This is the outer skin of a toy kitten's left foreleg, from shoulder to wrist. The leg is bent, and its inner skin is a separate piece that meets this one in a flat seam plane. Positions in that plane are from the shoulder pivot.

The wrist is a ring 37 mm across, centred 51 mm forward and 22 mm up; it faces forward and 55 degrees upward, and the paw is sewn to it. The elbow hangs about 41 mm below the pivot.

Inside runs a lever with a 15 mm hub on the pivot; the hub and its screw head stand up to 9 mm out from the seam plane. The lever is screwed on before this skin is closed over it. The leg swings 12.4 degrees each way, twice a second, and should feel soft. 50,000 a year.

Because the lever goes on first, the skin has to close over it from outside, so this half is a separate panel that is sewn on afterwards. It is plush with a 1 mm backing, stretched over a pad of the bent leg and trimmed. Stretching forms the elbow without a dart.

The panel bulges 14.5 to 19 mm from the seam plane over the hub, which leaves room for cloth and some fibre over the 9 mm of hub and screw head. Toward the wrist it deepens to 20 mm, then runs into the 37 mm ring, so that the paw joins without a step.

Along the seam plane and the wrist the cloth turns in to 5 mm below the surface, squeezed to 0.5 mm, for stitching face to face. Within 8.5 mm of the pivot the allowance lies back, so that nothing stands against the hub.

CAD program (build123d, mm):

```python
"""Left outer sleeve."""

import math
from bisect import bisect
from functools import cache
from itertools import accumulate
from build123d import *

PLUSH = 1
SEAM, SEAM_T = 5, 0.5  # along every seam both panels turn in by this allowance; the stitches squeeze the two, face to face, each to this thickness
PAW_AT = (-57, 31)
PAW_R = 21.5
WRIST_SLOPE, WRIST_DROP = 55, 11
SLEEVE = [
    (12, 2, 13, -4, 2.4, 3), (9.5, 7.5, 12, -9, 3.1, 9.5), (5, 11.5, 9.5, -15, 3.4, 14.5), (-1, 13, 6, -20, 3.8, 17.5), (-8, 12, 0, -26, 6, 19),
    (-13, 8, -14, -37, 11, 19), (-16, 6, -30, -41, 16, 19), (-19, 7, -45, -30, 20, 20), (-23, 12, -57, -12, 21, 20),
]
DRAFT = 1
LEVER_HUB_D = 15


def eased(rows, step):
    """Rows at even steps, on curves that pass through the given ones and never overshoot them."""
    steps = [math.hypot(b[0] - a[0], max(abs(v - u) for u, v in zip(a[1:4], b[1:4]))) for a, b in zip(rows, rows[1:])]
    rates = [[(v - u) / h for u, v in zip(a, b)] for a, b, h in zip(rows, rows[1:], steps)]
    slopes = [rates[0], *([2 * p * q / (p + q) if p * q > 0 else 0 for p, q in zip(a, b)] for a, b in zip(rates, rates[1:])), rates[-1]]
    run, count, out = [0, *accumulate(steps)], round(sum(steps) / step), []
    for i in range(count + 1):
        k = min(bisect(run, run[-1] * i / count), len(steps)) - 1
        t, h = (run[-1] * i / count - run[k]) / steps[k], steps[k]
        out.append([(1 + 2 * t) * (1 - t) ** 2 * a + t * (1 - t) ** 2 * h * p + t * t * (3 - 2 * t) * b + t * t * (t - 1) * h * q
                    for a, b, p, q in zip(rows[k], rows[k + 1], slopes[k], slopes[k + 1])])
    return out


def oval(a0, a1, b0, b1, mid, full0=2, full1=2):
    """A fine closed outline (a, b), widest from a0 to a1 at b = mid; fullness 2 is an ellipse, 3 a rounded square."""
    points = []
    for k in range(241):
        c, s = -math.cos(math.tau * k / 240), -math.sin(math.tau * k / 240)
        reach, full = (b0, full0) if s < 0 else (b1, full1)
        r = (abs(c) ** full + abs(s) ** full) ** (-1 / full)
        points.append(((a0 + a1) / 2 + (a1 - a0) / 2 * r * c, mid + (reach - mid) * r * abs(s)))
    return points


def spaced(points, count, crowd=0.0, start=0):
    """A ring of so many points along such an outline; crowd packs them closer on its first half."""
    run = [0, *accumulate(math.dist(a, b) * (1 + crowd * math.sin(math.tau * (k + 0.5) / 240)) for k, (a, b) in enumerate(zip(points, points[1:])))]
    ring = []
    for k in range(count):
        s = (run[60] + run[-1] * (k + start - count // 4) / count) % run[-1]
        i = min(bisect(run, s), 240) - 1
        ring.append(Vector(points[i]) + (Vector(points[i + 1]) - Vector(points[i])) * ((s - run[i]) / (run[i + 1] - run[i])))
    return ring


def centre(ring):
    return sum(ring, Vector()) / len(ring)


def facing(ring):
    return sum((a.cross(b) for a, b in zip(ring, ring[1:] + ring[:1])), Vector()).normalized()


def pad(rings, inset=0.0, fanned=False):
    """The smooth solid lofted through these rings, drawn in by inset all over; fanned rings turn round a bend."""
    inset *= math.copysign(1, facing(rings[1]).dot(centre(rings[2]) - centre(rings[0])))
    grid, last = [], len(rings) - 1
    for i, ring in enumerate(rings):
        before, after = rings[max(i - 1, 0)], rings[min(i + 1, last)]
        points = [p - (ring[(j + 1) % len(ring)] - ring[j - 1]).cross(after[j] - before[j]).normalized() * inset for j, p in enumerate(ring)]
        if i in (0, last):
            middle, axis = centre(points), facing(ring)
            points = [p - axis * (p - middle).dot(axis) for p in points]
        grid.append(points)
    if fanned:
        side = Face.make_surface_from_array_of_points([ring + ring[:1] for ring in grid], tol=0.02, min_deg=3)
        return Solid(Shell([side, *(Face(Wire([edge])) for edge in side.edges() if edge.is_closed)]))
    return Solid.make_loft([Wire([Edge.make_spline(ring, periodic=True, parameters=list(range(len(ring) + 1)))]) for ring in grid])


def zone(x=(-300, 300), y=(-300, 300), z=(-300, 300)):
    """The box between these limits."""
    return Solid.make_box(x[1] - x[0], y[1] - y[0], z[1] - z[0], Plane((x[0], y[0], z[0])))


WRIST = Pos(PAW_AT) * Rot(0, 0, 90 - WRIST_SLOPE) * Pos(0, -WRIST_DROP, 0)  # the wrist seam; the paw lies toward +y


@cache
def sleeve(inset=0):
    """The left foreleg in its own plane, +z outward. Deeper than the cloth it is drawn in rib by rib, and starts behind the thin shoulder."""
    r = math.sqrt(PAW_R ** 2 - WRIST_DROP ** 2)
    cuff = [(*tuple((WRIST * Pos(r, past)).position)[:2], *tuple((WRIST * Pos(-r, past)).position)[:2], r, r) for past in (0, 5)]
    deep = inset if inset > PLUSH else 0
    rings = [spaced([(ax + (bx - ax) * t, ay + (by - ay) * t, z) for t, z in oval(edge, 1 - edge, -max(inward - deep, 1.5), outward - deep, 0)], 32, start=2)
             for ax, ay, bx, by, inward, outward in eased(SLEEVE[3 if deep else 0:] + cuff, 3.5) for edge in [deep / math.hypot(bx - ax, by - ay)]]
    return pad(rings, inset - deep, fanned=True)


def panel(body, field):
    """The cloth of that body within its seams, with the allowances turned in."""
    with BuildPart() as fur:
        add(body(0))
        add(field(0), mode=Mode.INTERSECT)
        add(body(PLUSH) & field(SEAM_T), mode=Mode.SUBTRACT)
        add(body(SEAM), mode=Mode.SUBTRACT)
    return fur.part


def between(inset, x=(-300, 300), y=(-300, 300), z=(-300, 300)):
    """The box between these seams, drawn in by inset."""
    return zone(*((low + inset, high - inset) for low, high in (x, y, z)))


def laid_back(field, inset, *rooms):
    """That field; where it is drawn in, with the rooms in which no allowance stands."""
    return field.fuse(*rooms) if inset else field


def sleeve_field(inset, z, hub_room):
    return laid_back(between(inset, y=(-300, 0), z=z).moved(WRIST), inset, peg(hub_room, -2 * SEAM, SEAM, draft=0))


def outer_sleeve_field(inset):
    return sleeve_field(inset, (0, 50), LEVER_HUB_D + 2)


@cache
def make_left_outer_sleeve():
    return panel(sleeve, outer_sleeve_field)


def peg(d, z0, z1, at=(0, 0), draft=DRAFT):
    """A round feature, d across at z0, that narrows with the draft toward z1 (a negative draft widens it)."""
    way, length = math.copysign(1, z1 - z0), abs(z1 - z0)
    base = Plane((*tuple(at)[:2], z0), x_dir=(0.6, 0.8, 0), z_dir=(0, 0, way))
    if not draft:
        return Solid.make_cylinder(d / 2, length, base)
    return Solid.make_cone(d / 2, d / 2 - length * math.tan(math.radians(draft)), length, base)


result = make_left_outer_sleeve()
```
